A small lidar looks out through the sloping front of a tractor's plastic hood and needs a closed pocket behind the opening. From the opening's centre on the hood's outer surface, the window is 124 mm along the slope and 92 mm across with 22 mm corners in plan, and is cut straight down through the hood's slope of about 45 degrees; the hood is 4.2 mm thick and gently curved both ways, and its outside must show no fixings. The lidar weighs 0.25 kg and is 60 mm tall. Its back should lie 56 mm below the surface, where it has M4 threads at (-22, ±20), the first figure counted up the slope, and a cable outlet between them. With 150 a year, the pocket must match the hood's colour and stand indoor light and dust.

A curved bonding face and only 150 a year rule out tooling, so the pocket is printed in ASA, which stands light and takes the hood's paint. It prints on its flat floor. The inside takes the window's 124 × 92 mm and 22 mm corners, but runs square to the slope.

Walls and floor are 3 mm. From 30 to 12 mm below the surface the outside flares from 3 to 14 mm beyond the window. That is 11 mm out over 18 mm up, steep enough to print without supports. The rim this makes is the glue face. It is cut to the hood's own inner surface, less 0.15 mm for glue, because a flat rim would touch a curved hood only in places. The window, cut straight down, meets the hood's inner surface about 6 mm further down the slope than the pocket's lower end. There about 8 mm of the 14 mm rim is left to glue, enough for a lidar of 0.25 kg, and the other 6 mm shows as a ledge in the hood's colour. The floor has two 4.5 mm holes for the lidar's screws and a 14 mm hole for its cable. All three are reached from under the hood.

CAD program (build123d, mm):

```python
"""Lidar cup. Bonded behind the hood's front window; origin on the hood's surface."""

import functools
import math
from build123d import *

SIDES = (-1, 1)  # left, right
SKIRT_Y = 435
SKIRT_T = 4
INSIDE_Y = SKIRT_Y - SKIRT_T
SLOT_Z = (75, 108)  # scanner slot
LEAN = 2  # the flanks lean in
WALL = 4.2
FAN = (730, 0, 60)  # the skin's ribs fan out from here
RIBS = [  # angle above the tail, radius on the centre line, fall of the crown, fall of the shoulder
    (180, 725, 55, 60), (168, 733, 54, 60), (156, 747, 52, 58), (143, 752, 43, 54), (130, 758, 32, 52), (117, 774, 24, 50),
    (104, 798, 17, 49), (91, 821, 13, 48), (78, 828, 11, 47), (65, 810, 10, 46), (52, 773, 9, 45), (39, 725, 8, 43),
    (26, 671, 7, 38), (13, 635, 6, 31), (0, 621, 6, 26)]
RIB_ROOT = 120
SHOULDER_W, SHOULDER_R, CREASE_R = 50, 50, 20
LIDAR_ANGLE, LIDAR_WINDOW = 132.5, (124, 92, 22)  # length, width, corner
CUP_DEPTH, CUP_WALL, CUP_RIM, LIDAR_SCREWS = 56, 3, 14, [(-22, s * 20) for s in SIDES]
BOND = 0.15  # glue line
CLEAR = {3: 3.4, 4: 4.5, 5: 5.5, 6: 6.6, 8: 9, 10: 11, 12: 13.5}
CUT = Mode.SUBTRACT


def polar(radius, angle):
    return radius * math.cos(math.radians(angle)), radius * math.sin(math.radians(angle))


def flank(z):
    return INSIDE_Y - (z - SLOT_Z[1]) * math.tan(math.radians(LEAN))


def rib(angle, r, crown, shoulder, wall):
    c, s = polar(1, angle)
    edge, crease = r - crown, r - crown - shoulder
    wide, root = flank(FAN[2] + crease * s), flank(FAN[2] + RIB_ROOT * s)
    with BuildSketch(Plane(FAN, x_dir=(c, 0, s), z_dir=(-s, 0, c))) as section:
        with BuildLine():
            Polyline((edge, wide - SHOULDER_W), (crease, wide), (RIB_ROOT, root), (RIB_ROOT, -root), (crease, -wide), (edge, SHOULDER_W - wide))
            ThreePointArc((edge, SHOULDER_W - wide), (r, 0), (edge, wide - SHOULDER_W))
        make_face()
        fillet([v for v in section.vertices() if abs(v.X - edge) < 0.01], SHOULDER_R)
        fillet([v for v in section.vertices() if abs(v.X - crease) < 0.01], CREASE_R)
        if wall:
            offset(amount=-wall, kind=Kind.INTERSECTION)
    return section.sketch.face().outer_wire()


@functools.cache
def skin(wall=0):
    """The body's outer shape, or the room inside a wall."""
    return Solid.make_loft([rib(*row, wall) for row in RIBS])


@functools.cache
def on_crown(angle):
    """A place on the skin's centre line: z points out of it and x toward the tail."""
    c, s = polar(1, angle)
    point, normal = max(skin().find_intersection_points(Axis(FAN, (c, 0, s))), key=lambda hit: (hit[0] - Vector(FAN)).dot(Vector(c, 0, s)))
    slope = round(math.degrees(math.atan2(normal.X, normal.Z)), 1)
    return Location((point.X, 0, point.Z), (0, slope, 0))


length, width, corner = LIDAR_WINDOW
with BuildPart() as cup:
    with BuildSketch(Plane.XY.offset(-CUP_DEPTH - CUP_WALL)):
        RectangleRounded(length + 2 * CUP_WALL, width + 2 * CUP_WALL, corner + CUP_WALL)
    extrude(amount=CUP_DEPTH + CUP_WALL)
    for z, rim in ((-30, CUP_WALL), (-12, CUP_RIM), (0, CUP_RIM)):  # flares out to the bonding face
        with BuildSketch(Plane.XY.offset(z)):
            RectangleRounded(length + 2 * rim, width + 2 * rim, corner + rim)
    loft(ruled=True)
    add(on_crown(LIDAR_ANGLE).inverse() * skin(WALL + BOND), mode=Mode.INTERSECT)
    with BuildSketch(Plane.XY.offset(-CUP_DEPTH)):
        RectangleRounded(length, width, corner)
    extrude(amount=CUP_DEPTH, mode=CUT)
    for points, d in ((LIDAR_SCREWS, CLEAR[4]), ([(LIDAR_SCREWS[0][0], 0)], 14)):
        with Locations(*points):
            Hole(d / 2)

result = cup.part
```
